A hollow hub carries the bronze gear rim of a worm gearbox and drives a 25 mm machine shaft with an 8 mm key, which may enter from either end. From the rim's middle plane, two bearings of 40 mm bore and 15 mm width start at 22.5 mm on each side, behind 0.5 mm shims. Lip seals run on 40 mm between 38 and 45 mm, and the hub may reach 46 mm. The rim is 20 mm wide, is cast in place, and must pass on 58 N m. A chain pulls with 2,500 N at one end. The shop needs 5,000 a year.

The rim needs bronze but the hub does not, so the hub is ductile iron, sand-cast on a core. It is rough-turned and notched before the bronze is poured. Bore, keyway and journals are finished afterwards, so the heat of pouring cannot spoil them.

- A 56 mm collar, 12 mm wide, sits inside the rim and holds it sideways. Six notches, 3 mm deep, carry the torque: 58 N m at 26.5 mm radius is 2,190 N, or about 10 MPa on their sides.
- The body is 48 mm across and ends at 22 mm, where it forms the shoulders for shims and bearings.
- The journals are ground to 40.01 mm and run on under the seals.
- The keyway runs right through, so a shaft fits from either end. It leaves 3.7 mm of wall. The chain's 40 N m at the bearing gives about 11 MPa, even with the bore counted out to the keyway's corners.

The part in OpenSCAD (millimetres):

```openscad
// Hub.

$fn = 96;

eps = 0.01;

LEAD_IN = 0.7;
SEAT_FIT = 0.01;  // k6 journals
SHIM_T = 0.5;
OUT_BEARING_BORE = 40;  // 6008
HUB_END = 46;
OUT_BEARING_AT = 22.5;
// 25 H8 with a DIN 6885 keyway, 28.3 over the bore
HUB_BORE = 25;
HUB_KEY_W = 8;
HUB_KEY_TO = 15.8;
HUB_BODY_D = 48;
COLLAR_D = 56;
COLLAR_W = 12;
COLLAR_FILLET = 0.4;
NOTCH_D = 8;
NOTCHES = 6;

HUB_R = (OUT_BEARING_BORE + SEAT_FIT) / 2;
HUB_SHOULDER = OUT_BEARING_AT - SHIM_T;

// Upper half of the outline, as (radius, z)
HUB_HALF = [
    [COLLAR_D / 2, COLLAR_W / 2],
    for (a = [270:-15:180]) [
        HUB_BODY_D / 2 + COLLAR_FILLET * (1 + cos(a)),
        COLLAR_W / 2 + COLLAR_FILLET * (1 + sin(a))
    ],
    [HUB_BODY_D / 2, HUB_SHOULDER],
    [HUB_R, HUB_SHOULDER],
    [HUB_R, HUB_END - LEAD_IN],
    [HUB_R - LEAD_IN, HUB_END],
    [HUB_BORE / 2 + LEAD_IN, HUB_END],
    [HUB_BORE / 2, HUB_END - LEAD_IN]
];

module hub_body() {
    lower = [for (i = [len(HUB_HALF) - 1:-1:0]) [HUB_HALF[i][0], -HUB_HALF[i][1]]];
    rotate_extrude()
        polygon(concat(HUB_HALF, lower));
}

module hub() {
    difference() {
        hub_body();

        // the bronze runs into these, and so carries the torque
        for (k = [0:NOTCHES - 1])
            rotate([0, 0, 360 / NOTCHES * (k + 0.5)])
                translate([COLLAR_D / 2 + 1, 0, 0])
                    cylinder(d = NOTCH_D, h = COLLAR_W + 2 * eps, center = true);

        // keyway
        translate([0, -HUB_KEY_W / 2, -HUB_END - eps])
            cube([HUB_KEY_TO, HUB_KEY_W, 2 * (HUB_END + eps)]);
    }
}

hub();
```
